A delivery robot's laser scanner looks out through a level slot round its front, and this part is the slot's upper lining, knocked by chairs and wiped wet. Heights count upward from the slot's middle plane, with x across and y rearward from the robot's centre: the scanner's head, 40 mm across at y −216, reaches 14 mm up and must see 240°; the lower lining meets this one at height 0, with its gate scar at (20, −182); M4 pillars hang from a deck 33 mm up at (0, −178) and (±160, −100); and 16 mm posts pass at (±102, −104). The white shell above ends 24.4 mm up at y −84 and 22.5 mm up at the front, on an outline 243 mm to each side and 278 mm forward; on each side a white disc ends the slot in a round of 24.4 mm radius about y −84 at height 0; 2,000 a year.

The part has to close the slot above without standing in the scanner's view. Its back wall is a blunt wedge whose tightest corner, at (196, −102), lies 30° behind the scanner's sideways line, which leaves 240° open.

It is moulded in ABS with 3 mm walls. One shot gives the roof 15 mm up, the back wall with 1.5° of draft, a flange on the middle plane and a lip that turns up to the white shell, 0.4 mm short of its edge. The flange lies on that of the lower lining, so three screws clamp both to the pillars. A large opening in it lets the posts and cables through.

A pocket 0.5 mm deep in the flange makes room for the gate scar of the lower lining, so the two faces close flat. Inside corners are rounded by 1.5 mm.

The part in build123d (millimetres):

```python
"""Slot ceiling, drawn upside down: z = 0 is the slot's middle plane and the roof lies at -z. Half a turn about the y axis brings it into place, and so reverses x too."""

import math
from itertools import accumulate
from build123d import *

WALL = 3
DRAFT = 1
CORNER_R = WALL / 2
GATE_ROOM = 0.5  # for a gate's scar between two pieces
EDGE_SLOPE = 0.01  # of the level seams, for draft
WELL_FLOOR = 2.5
CLEAR = {2.5: 2.9, 3: 3.4, 4: 4.5, 5: 5.5, 6: 6.6, 8: 8.4, 10: 10.5}
FAR = 600
BULGE_AT, BULGE_IN, BULGE_OUT = 57, 17, 24  # degrees round an arch that has a bulge; this part has none
SLOT_R = 15
LIP_R = 24
SLOT_END = 84
CHIN_Y = -240
CHIN_EDGE = [(CHIN_Y, -LIP_R - EDGE_SLOPE * (CHIN_Y + SLOT_END)), (-262, -29), (-290, -37)]  # below the slot's middle
FRONT_WALL = [(30, -194), (196, -102), (222, -56)]
REAR_WALL = [(45, -202), (110, -184), (165, -140), (200, -88), (224, -56)]
FRONT_SLOT_FIXINGS, REAR_SLOT_FIXINGS = [(0, -178), (160, -100), (-160, -100)], [(0, -186), (160, -118), (-160, -118)]
SLOT_KINDS = {"floor": (FRONT_WALL, [(-42, 242, 0, -284.5, 2.2), (2, 241.2, 0, -283.7, 2.2)], [(-41, 258, 0, -290, 2.5), (-14, 239.5, 0, -261, 2.3)]),
              "ceiling": (FRONT_WALL, None, [(-27, 243.1, 0, -278.1, 2.2), (-21, 243, 0, -278, 2.2), (-14, 240, 0, -270, 2.2)]),
              "rear": (REAR_WALL, None, [(-27, 242.6, 0, -260.6, 2.45), (-21, 242.5, 0, -260.5, 2.45), (-14, 239.5, 0, -253, 2.45)])}  # back wall, edge and lip
SLOT_GATE_X, SLOT_GATE_IN, SLOT_RELIEF_D = 20, 12, 10  # each half has a pocket for the gate scar of the other
SLOT_OPENINGS = [(18, -166), (182, -72)], [(35, -174), (100, -156), (140, -118), (190, -66)]
X = Vector(1, 0, 0)
Z = Vector(0, 0, 1)


def blend(rows, at):
    """The row whose first number is at, on curves through the rows that never overshoot them."""
    rates = [[(v - u) / (b[0] - a[0]) for u, v in zip(a, b)] for a, b in zip(rows, rows[1:])]
    slopes = [rates[0], *([2 * p * q / (p + q) if p * q > 0 else 0 for p, q in zip(a, b)] for a, b in zip(rates, rates[1:])), rates[-1]]
    k = max([0] + [i for i in range(len(rates)) if rows[i][0] <= at])
    h = rows[k + 1][0] - rows[k][0]
    t = (at - rows[k][0]) / h
    return [(1 + 2 * t) * (1 - t) ** 2 * a + t * (1 - t) ** 2 * h * p + t * t * (3 - 2 * t) * b + t * t * (t - 1) * h * q
            for a, b, p, q in zip(rows[k], rows[k + 1], slopes[k], slopes[k + 1])]


def even(rows, count):
    """So many rows at even steps along the curve through the given ones."""
    run = [0, *accumulate(math.dist(a[:4], b[:4]) for a, b in zip(rows, rows[1:]))]
    table = [(s, *row) for s, row in zip(run, rows)]
    return [blend(table, run[-1] * k / (count - 1))[1:] for k in range(count)]


def arch(w, h, n, lean=0, bulge=None):
    """Half a squarish oval from (w, 0) over (0, h) to (-w, 0); its sides lean in by lean degrees."""
    spans, slope, points = 24 if bulge is None else 64, math.tan(math.radians(lean)), []
    for k in range(spans + 1):
        c, s = math.cos(k * math.pi / spans), abs(math.sin(k * math.pi / spans))
        r = (abs(c) ** n + s ** n) ** (-1 / n)
        point = Vector((w - slope * abs(h) * r * s) * r * c, h * r * s)
        if bulge:
            off = math.degrees(math.atan2(abs(point.Y), abs(point.X))) - BULGE_AT
            point += point.normalized() * bulge * max(0, 1 - abs(off / (BULGE_IN if off > 0 else BULGE_OUT)) ** 2.5) ** 2
        points.append(point)
    for k in range(spans // 2, 4, -1) if bulge else ():  # no hollow beside the bulge, which would hold it in the mould
        x = max(points[k - 1].X, points[k].X + 1.6 * slope * abs(points[k].Y - points[k - 1].Y))
        points[k - 1].X, points[-k].X = x, -x
    ways = [Vector(-slope * abs(h), way * h) * (math.pi / spans) for way in (1, -1)]
    return Edge.make_spline(points, ways, parameters=list(range(spans + 1)), scale=False)


def bow(w, h, n, bulge=None):
    """An arch with draft, closed by its chord."""
    return Wire([arch(w, h, n, DRAFT, bulge), Edge.make_line((-w, 0), (w, 0))])


def hull(rows, wall=0, count=14, ends=(-1, 1), ruled=False):
    """Half a body through level sections; with wall, the room inside it. ends shift the room's bottom and top."""
    rows = [list(row) for row in rows] if ruled else even(rows, count)
    sections = []
    for k, (z, w, mid, tip, n, *bulge) in enumerate(rows):
        low, high, way = rows[max(k - 1, 0)], rows[min(k + 1, len(rows) - 1)], math.copysign(1, tip - mid)
        if wall:
            w -= wall * math.hypot(1, min(abs(high[1] - low[1]) / (high[0] - low[0]), 4))
            tip -= way * wall * math.hypot(1, min(abs(high[3] - low[3]) / (high[0] - low[0]), 4))
            mid -= way
            z += ends[0] * (k == 0) + ends[1] * (k == len(rows) - 1)
        sections.append(Pos(0, mid, z) * bow(w, tip - mid, n, *bulge))
    return Solid.make_loft(sections, ruled)


def across(*runs, half=FAR):
    """A side outline drawn right across the robot: each run of (y, z) is a line or a curve, and lines join the runs."""
    runs = [[Vector(-half, y, z) for y, z in run] for run in runs]
    edges = []
    for run, following in zip(runs, runs[1:] + runs[:1]):
        if len(run) > 1:
            edges.append(Edge.make_spline(run) if len(run) > 2 else Edge.make_line(*run))
        if (run[-1] - following[0]).length > 1e-6:
            edges.append(Edge.make_line(run[-1], following[0]))
    return Solid.extrude(Face(Wire(edges)), X * 2 * half)


def block(x0, x1, y0, y1, z0, z1):
    return Solid.make_box(abs(x1 - x0), abs(y1 - y0), abs(z1 - z0), Plane((min(x0, x1), min(y0, y1), min(z0, z1))))


def peg(at, way, d, length, draft=0):
    """A round rod from a point along a way, which widens by the draft."""
    plane, more = Plane(Vector(at), z_dir=way), length * math.tan(math.radians(draft))
    return Solid.make_cone(d / 2, d / 2 + more, length, plane) if draft else Solid.make_cylinder(d / 2, length, plane)


def screw_hole(seat, way, size=3, floor=WELL_FLOOR):
    return peg(Vector(seat) - way, way, CLEAR[size], floor + 2)


def gate_relief(at, way, d):
    """A shallow pocket that goes in along way, for the gate scar of the piece that lies against it."""
    return peg(Vector(at) + way * GATE_ROOM, -way, d, 2 * GATE_ROOM, 45)


def creases(shape, hollow=True):
    """The edges at which two faces meet at an angle: those in hollows, or those that stand out."""
    normals = {}
    for face in shape.faces():
        for edge in face.edges():
            normals.setdefault(edge, []).append(face.normal_at(edge @ 0.5))
    return ShapeList(edge for edge, (a, *b) in normals.items() if b and a.get_angle(b[0]) > 30 and (a.cross(b[0]).dot(edge % 0.5) < 0) == hollow)


def at_level(edges, z):
    return [edge for edge in edges if all(abs((edge @ k).Z - z) < 0.01 for k in (0, 0.5, 1))]


def lip(y):
    """How far the seams of the lidar slot lie from its middle."""
    return LIP_R - EDGE_SLOPE * (abs(y) - SLOT_END)


def slot_core(corners, wall):
    """The wedge behind the slot's back wall."""
    with BuildPart() as core:
        with BuildSketch(Plane.XY.offset(-SLOT_R - 6)) as plan:
            Polygon(*corners, (corners[-1][0], -20), (-corners[-1][0], -20), *[(-x, y) for x, y in corners[::-1]], align=None)
            fillet(plan.vertices().filter_by_position(Axis.Y, -FAR, -60), 30)
            if wall:
                offset(amount=-wall, kind=Kind.INTERSECTION)
        extrude(amount=SLOT_R + 6 - wall, taper=1.5 * DRAFT)
    return core.part


def slot_void(radius):
    """A slot with a round end, right across the robot."""
    with BuildPart() as void:
        with BuildSketch(Plane.YZ):
            with Locations((-SLOT_END - FAR / 2, 0)):
                SlotCenterToCenter(FAR, 2 * radius)
        extrude(amount=FAR, both=True)
    return void.part


def slot_body(kind, wall=0):
    """With the whole wall, it is the room under the liner."""
    corners, edge, lip = SLOT_KINDS[kind]
    with BuildPart() as void:
        add(slot_void(SLOT_R + wall))
        add(slot_core(corners, wall), mode=Mode.SUBTRACT)
    rise = wall * math.tan(math.pi / 8)
    slope = [(z - rise, w - wall, 0, tip + wall, n) for z, w, _, tip, n in lip] + [(1, lip[-1][1] - wall - 0.3, 0, lip[-1][3] + wall + 0.3, lip[-1][4])]
    with BuildPart() as body:
        add(hull([(z, w, mid + wall, tip, n) for z, w, mid, tip, n in slope], ruled=True))
        add(void.part, mode=Mode.SUBTRACT)
        add(block(-FAR, FAR, -FAR, FAR, -wall, 9), mode=Mode.SUBTRACT)
        fillet(creases(body.part).filter_by_position(Axis.X, -corners[-1][0], corners[-1][0]), CORNER_R + wall / 2)
        if wall == WALL:
            for z in (-wall, -SLOT_R - wall):
                fillet(at_level(creases(body.part, False), z), CORNER_R)
        if edge:
            add(hull([(z, w - wall, 1 + wall, tip + wall, n) for z, w, _, tip, n in edge], ruled=True), mode=Mode.INTERSECT)
    return body.part


def slot_outline(kind):
    with BuildPart() as outline:
        add(slot_void(LIP_R))
        add(across([(-SLOT_END - 1, -lip(SLOT_END + 1)), (-FAR, -lip(FAR))], [(-FAR, -FAR), (-SLOT_END - 1, -FAR)], half=FAR + 1), mode=Mode.SUBTRACT)
        if kind == "floor":
            add(across([(CHIN_Y, 0)], CHIN_EDGE, [(-FAR, CHIN_EDGE[-1][1]), (-FAR, 0)]))
    return outline.part


def slot_opening(kind):
    """The opening in the flange, through which the frame passes."""
    corners = SLOT_OPENINGS[kind == "rear"]
    with BuildPart() as opening:
        with BuildSketch(Plane.XY.offset(-WALL - 2)):
            Polygon(*corners, (corners[-1][0], 0), (-corners[-1][0], 0), *[(-x, y) for x, y in corners[::-1]], align=None)
        extrude(amount=WALL + 4)
    return opening.part


def slot_gate(kind, side=1):
    """Where a half is gated, or on the other side, where the gate of its mate comes to lie."""
    return Vector(side * SLOT_GATE_X, SLOT_KINDS[kind][0][0][1] + SLOT_GATE_IN, 0)


kind = "ceiling"

with BuildPart() as half:
    add(slot_body(kind))
    add(slot_body(kind, WALL), mode=Mode.SUBTRACT)
    add(slot_outline(kind), mode=Mode.INTERSECT)
    add(slot_opening(kind), mode=Mode.SUBTRACT)
    add(gate_relief(slot_gate(kind, -1), -Z, SLOT_RELIEF_D), mode=Mode.SUBTRACT)
    add([screw_hole((x, y, -WALL), Z, 4, WALL) for x, y in (REAR_SLOT_FIXINGS if kind == "rear" else FRONT_SLOT_FIXINGS)], mode=Mode.SUBTRACT)

result = half.part
```
